All 21 N m of the left ankle's flexion drive pass through this link, from a gear sector at the hinge down to the heel. The datum is the floor under the ankle's centre. The hinge point lies 52 mm inward, 3.6 mm forward and 114 mm up, on an axis whose outer end is 13° lower and 4° further back. There a 10 mm pin passes through. The steel sector has a recess 4 mm deep and 15.5 mm in radius, with four 4 mm dowels and two M2.5 threads on an 18 mm circle. The link's head turns in a 9 mm slot of the yoke, whose walls reach 16 mm below the hinge; a 0.5 mm washer fills the gap on the head's inward side. Below, a vertical mounting face lies 51.3 mm inward and opens 4° toward the front. Its M4 threads stand in two columns, 2 mm behind and 15 mm ahead, at heights of 33 to 69 mm in 9 mm steps. It must be possible to raise the hinge by 9 or 18 mm; two links are made a year.

The hinge plane and the mounting face are about 15° apart, so the link is a flat blank with one bend. 5052 sheet, 6 mm thick, takes the 10 mm inside radius. The bend starts 19 mm below the hinge, clear of the sector's 15.5 mm recess.

The head is 13 mm in radius and milled down to 4 mm, so that it drops into the recess. At the edge of this lap the link is at least 26 mm wide: 21,000 N mm / 451 mm³ = 47 MPa, against a yield of 193.

The dowels carry the torque, 21 N m / (4 × 9 mm) = 583 N each, or 36 MPa on the 4 mm aluminium. The two screws only hold the lap shut, and their heads are sunk.

The foot of the link has ten 4.5 mm holes on the same 9 mm pitch as the threads. Moving the link up one or two steps raises the hinge.

The part in CadQuery (millimetres):

```python
"""Inner upright left. The origin is the hinge point, on the face away from the foot; x runs down the link, square to its bend, and z toward the foot."""

from math import acos, asin, atan2, cos, degrees, hypot, radians, sin
import cadquery as cq

ANKLE_Z = 102
FLEX_YAW, FLEX_DROOP = 4, 13  # the flexion axis' outer end lies further back, and lower
YOKE_RISE = 35  # degrees from the sole up to the yoke's arms, which hold the hinge
DORSIFLEX = 20
PLANTARFLEX = 30
CLEAR = {2.5: 2.9, 4: 4.5}
SUNK_HEAD = {2.5: (5.6, 1.5)}  # ISO 10642: head, key
LEAD_IN = 0.4
ARM_FACE = -58
ARM_WALL = 4
ARM_BUSH = (10, 12, 4)
SHIM_T = 0.5
GEAR_X = ARM_FACE + ARM_WALL + SHIM_T
UPRIGHT_T, UPRIGHT_BEND_R, UPRIGHT_KINK, UPRIGHT_HEAD_R, UPRIGHT_CORNER = 6, 10, 19, 13, 4
UPRIGHT_FOOT = [(10, 24), (-48, 24), (-27, 47)]  # y, z
UPRIGHT_ROWS = [(y, z) for y in (2, -15) for z in (33, 42, 51, 60, 69)]
MOUNT_T = 4
LAP_T, LAP_R, LAP_BOLT_R, LAP_SCREW_AT, LAP_DOWEL_AT, LAP_DOWEL_D = 4, 15.5, 9, (0, 180), (60, 120, 240, 300), 4
FLEX_SECTOR_AT = YOKE_RISE + (PLANTARFLEX - DORSIFLEX) / 2
WALL_SPLAY = -4  # the walls open toward the forefoot
X, Y, Z = (1, 0, 0), (0, 1, 0), (0, 0, 1)


def polar(r, angle):
    return r * cos(radians(angle)), r * sin(radians(angle))


def turn(axis, angle):
    return cq.Location((0, 0, 0), axis, angle)


def point(frame, x, y, z):
    return cq.Vector((frame * cq.Location((x, y, z))).toTuple()[0])


def strap_run(wheels):
    """The straights of a line drawn round wheels (x, y, radius), here the link's flanks beside its round head; a positive radius turns left, 0 is an end."""
    run = []
    for (ax, ay, ar), (bx, by, br) in zip(wheels, wheels[1:]):
        way = atan2(by - ay, bx - ax) - asin((br - ar) / hypot(bx - ax, by - ay))
        left = cq.Vector(-sin(way), cos(way), 0)
        run.append((cq.Vector(ax, ay, 0) - left * ar, cq.Vector(bx, by, 0) - left * br))
    return run


ANKLE_ON_FOOT = cq.Location((0, 0, ANKLE_Z)) * turn(Z, FLEX_YAW) * turn(Y, FLEX_DROOP)
ACROSS_WALL = point(ANKLE_ON_FOOT ** -1, *polar(1, WALL_SPLAY), ANKLE_Z)  # in the ankle's frame
KINK = degrees(acos(ACROSS_WALL.x))  # brings an upright parallel to its wall
KINK_L = radians(KINK) * (UPRIGHT_BEND_R + 0.43 * UPRIGHT_T)
SECTOR_PLACE = turn(X, -FLEX_SECTOR_AT) * cq.Location(cq.Plane((GEAR_X, 0, 0), (0, -1, 0), X))

# On the ankle: the pivot at the origin, x down the upright and square to its bend, z toward the foot's outer side.
UPRIGHT_PLACE = cq.Location(cq.Plane((GEAR_X, 0, 0), (0, -ACROSS_WALL.y, -ACROSS_WALL.z), X))
SECTOR_ON_UPRIGHT = UPRIGHT_PLACE ** -1 * SECTOR_PLACE


def upright_bend(share):
    """Carries the flat blank to where it lies after that share of the bend."""
    above = UPRIGHT_T + UPRIGHT_BEND_R
    return (
        cq.Location((UPRIGHT_KINK, 0, above))
        * turn(Y, -KINK * share)
        * cq.Location((-UPRIGHT_KINK - KINK_L * share, 0, -above))
    )


UPRIGHT_LEG = ANKLE_ON_FOOT * UPRIGHT_PLACE * upright_bend(1)


def wall_place():
    """On the foot: the outside of a wall of the heel frame is x = 0, and y runs along it."""
    wall = cq.Plane(UPRIGHT_LEG * cq.Location((0, 0, UPRIGHT_T + MOUNT_T)))
    return cq.Location((wall.origin.dot(wall.zDir) / wall.zDir.x, 0, 0)) * turn(Z, WALL_SPLAY)


WALL = wall_place()


def on_leg(y, z):
    at = point(UPRIGHT_LEG ** -1 * WALL, 0, y, z)
    return at.x, at.y


def on_lap(angles):
    places = [point(SECTOR_ON_UPRIGHT, *polar(LAP_BOLT_R, a), 0) for a in angles]
    return [(at.x, at.y) for at in places]


rear, toe, front = (on_leg(*at) for at in UPRIGHT_FOOT)
flanks = strap_run([(*front, 0), (0, 0, -UPRIGHT_HEAD_R), (*rear, 0)])
a, b = flanks[0][1], flanks[1][0]
crown = (a + b).normalized() * UPRIGHT_HEAD_R


def corner(at):
    return cq.selectors.NearestToPointSelector((*at, UPRIGHT_T / 2))


def section(share):
    """The blank's cross-section after that share of the bend."""
    x = UPRIGHT_KINK + KINK_L * share
    y0, y1 = (p.y + (x - p.x) * (q.y - p.y) / (q.x - p.x) for p, q in flanks)
    corners = [(x, y0, 0), (x, y1, 0), (x, y1, UPRIGHT_T), (x, y0, UPRIGHT_T)]
    return cq.Wire.makePolygon(corners, close=True).moved(upright_bend(share))


blank = (
    cq.Workplane("XY")
    .moveTo(b.x, b.y)
    .lineTo(*rear)
    .lineTo(*toe)
    .lineTo(*front)
    .lineTo(a.x, a.y)
    .threePointArc((crown.x, crown.y), (b.x, b.y))
    .close()
    .extrude(UPRIGHT_T)
    .edges(corner(rear) + corner(toe))
    .fillet(UPRIGHT_CORNER)
    .edges(corner(front))
    .fillet(15)
)

head = blank.intersect(cq.Workplane("YZ", origin=(UPRIGHT_KINK, 0, 0)).rect(300, 300).extrude(-150))
bend = cq.Solid.makeLoft([section(share) for share in (0, 0.5, 1)])
leg = (
    blank.intersect(cq.Workplane("YZ", origin=(UPRIGHT_KINK + KINK_L, 0, 0)).rect(300, 300).extrude(150))
    .copyWorkplane(cq.Workplane("XY", origin=(0, 0, UPRIGHT_T)))
    .pushPoints([on_leg(*at) for at in UPRIGHT_ROWS])
    .hole(CLEAR[4])
)

upright = (
    head.union(cq.Workplane(obj=bend))
    .union(cq.Workplane(obj=leg.val().moved(upright_bend(1))))
    .cut(cq.Workplane("XY").box(40, 80, UPRIGHT_T, centered=(False, True, False)).translate((LAP_R - 40, 0, LAP_T)))
)

# the hinge's bush and the dowels enter from the lap, the sunk screws from the other face
result = (
    upright.copyWorkplane(cq.Workplane("XY", origin=(0, 0, LAP_T)))
    .pushPoints([(0, 0)])
    .cskHole(ARM_BUSH[0], ARM_BUSH[0] + 2 * LEAD_IN, 90)
    .copyWorkplane(cq.Workplane("XY", origin=(0, 0, LAP_T)))
    .pushPoints(on_lap(LAP_DOWEL_AT))
    .cskHole(LAP_DOWEL_D, LAP_DOWEL_D + 2 * LEAD_IN, 90)
    .copyWorkplane(cq.Workplane("YX"))
    .pushPoints([(y, x) for x, y in on_lap(LAP_SCREW_AT)])
    .cskHole(CLEAR[2.5], SUNK_HEAD[2.5][0] + 0.2, 90)
)
```
